- Links an adjusting screw to the sliding blade seat of a hand plane, so that turning the screw moves the seat both ways.
- Datum: a tapped 7/32-24 hole (5.56 mm) in the seat's flat back face. The face is at least 15 mm wide and ends 6.5 mm below the hole. Above, it ends 7.5 mm from the hole's centre, at a ledge that stands 3 mm proud.
- The adjusting screw's axis is square to that face, 13.5 mm below the hole. It has a groove 6.5 mm across at the bottom and 3.5 mm wide, centred 1.5 mm off the face, between 11.5 mm flanges.
- The seat is lowered onto the body from above, and the link must engage the groove as it comes down.
- The body's floor is at least 8 mm below the screw's axis.
- Worst load: 300 N along the axis, if the seat's clamping slips.
- One per plane, 20,000 a year.

A flat piece does the whole job, so it is stamped: pierced, then blanked from 3 mm structural steel strip, tumbled and nickel plated. At 3 mm it runs in the 3.5 mm groove with 0.5 mm of play.

The fork is open at the bottom, so it drops over the neck as the seat comes down. Its gap is 7.2 mm for a 6.5 mm neck, and its prongs reach 4.5 mm past the axis.

The prongs are 3.9 mm wide, more than the strip's thickness, which suits the die. Their root lies 4 mm from the axis: 300 N x 4 mm on two sections of 3.9 x 3 mm gives 103 MPa. Where the tab leaves the seat, 300 N x 7 mm on 15 x 3 mm gives 93 MPa. The steel yields at 355 MPa.

A 6 mm hole clears the fixing screw.

The part in OpenSCAD (millimetres):

```openscad
// Forked tab.

$fn = 96;

eps = 0.01;

// A symmetric outline from its right half. A corner is [x, y, radius].
function both_sides(half) = concat(
    half,
    [for (i = [len(half) - 1 : -1 : 0]) [-half[i][0], half[i][1], half[i][2]]]
);

TAB_DROP = 13.5;
TAB_T = 3;
TAB_W = 15;
TAB_HOLE = 6;
TAB_FORK = 7.2;
TAB_END = -TAB_DROP - 4.5;
FORK_TAB = both_sides([
    [TAB_FORK / 2, 4 - TAB_DROP, 3],
    [TAB_FORK / 2, TAB_END, 1.5],
    [TAB_W / 2, TAB_END, 1.5],
    [TAB_W / 2, TAB_W / 2 - 0.5, 6]
]);

function xy(c) = [c[0], c[1]];
function unit(v) = v / norm(v);

// The arc that rounds corner b, between its neighbours a and c.
function corner_arc(a, b, c, radius) =
    let (
        u = unit(a - b),
        v = unit(c - b),
        half_angle = acos(u * v) / 2,
        centre = b + unit(u + v) * radius / sin(half_angle),
        from = b + u * radius / tan(half_angle) - centre,
        start = atan2(from[1], from[0]),
        sweep = -sign(cross(u, v)) * (180 - 2 * half_angle),
        steps = max(1, round($fn * abs(sweep) / 360))
    )
    [for (i = [0 : steps])
        centre + radius * [cos(start + sweep * i / steps), sin(start + sweep * i / steps)]];

module rounded_polygon(corners) {
    n = len(corners);
    polygon([
        for (i = [0 : n - 1])
            each corner_arc(
                xy(corners[(i + n - 1) % n]),
                xy(corners[i]),
                xy(corners[(i + 1) % n]),
                corners[i][2]
            )
    ]);
}

module tab() {
    difference() {
        linear_extrude(TAB_T)
            rounded_polygon(FORK_TAB);
        translate([0, 0, -eps])
            cylinder(d = TAB_HOLE, h = TAB_T + 2 * eps);
    }
}

tab();
```
